Four small radars watch a walker user's feet from the lower frame tubes, which are 47.6 mm in diameter with 2.1 mm walls. This housing carries a 3 mm window plate, with the 44 × 16 × 4 mm radar stuck to its back, and two M3 × 20 countersunk screws, 84 mm apart along the tube, pass through plate and housing into threads in the tube's wall. Midway between them a 3 mm lead leaves the tube through a grommet 14 mm across and 1.5 mm proud, and needs about 8 mm behind the radar to turn; sun, splashes and passing shoes are daily fare, and 200 are wanted a year.

ASA stands up to sun, and at 200 a year filament printing needs no mould. The piece prints with its flat window face on the bed and the hollow for the tube on top, so it needs no supports.

The screws set the height. Of their 20 mm, 3 go through the window and 2.1 into the tube's wall, so the housing stands 14.9 mm above the tube's crest. Behind the radar and above the grommet that leaves 9.4 mm for the lead.

The outline is 110 × 26 mm with round ends, so a passing shoe slides off. Inside, a 64 × 20 mm opening takes the radar and its lead and leaves 3 mm side walls. The two 3.6 mm screw holes run through the solid ends, where tightening cannot bow the walls.

Left bare, the printed faces under window and tube, the hollow's stepped by its layers, would let water creep through both joints to the radar. So each joint gets a 2 mm bead of neutral-cure silicone all round the opening when the housing is fitted. It runs between opening and screws, so water that follows a screw stays outside it. A gasket would lift the screws out of their 2.1 mm of thread; the bead squeezes thin. Whoever opens the housing later cuts the bead and lays a new one.

The model, in OpenSCAD:

```openscad
// Radar pod. Sits on a lower tube, whose axis is x; silicone round the opening seals it to tube and window.

$fn = 192;

TUBE_D = 47.625;
POD_L = 110;
POD_W = 26;
POD_FACE = 41.7;
POD_SCREWS = 84;
WINDOW_T = 3;
POD_ROOM = [64, 20];
POD_FOOT = 20.6;

module slot(length, width) {
    hull()
        for (side = [-1, 1])
            translate([side * (length - width) / 2, 0])
                circle(d = width);
}

module rounded_rectangle(size, r) {
    offset(r = r)
        square([size[0] - 2 * r, size[1] - 2 * r], center = true);
}

module pod() {
    difference() {
        translate([0, 0, POD_FOOT])
            linear_extrude(height = POD_FACE - WINDOW_T - POD_FOOT)
                difference() {
                    slot(POD_L, POD_W);
                    rounded_rectangle(POD_ROOM, 3);
                    for (side = [-1, 1])
                        translate([side * POD_SCREWS / 2, 0])
                            circle(r = 1.8);
                }
        rotate([0, 90, 0])
            cylinder(h = 2 * POD_L, d = TUBE_D, center = true);
    }
}

pod();
```
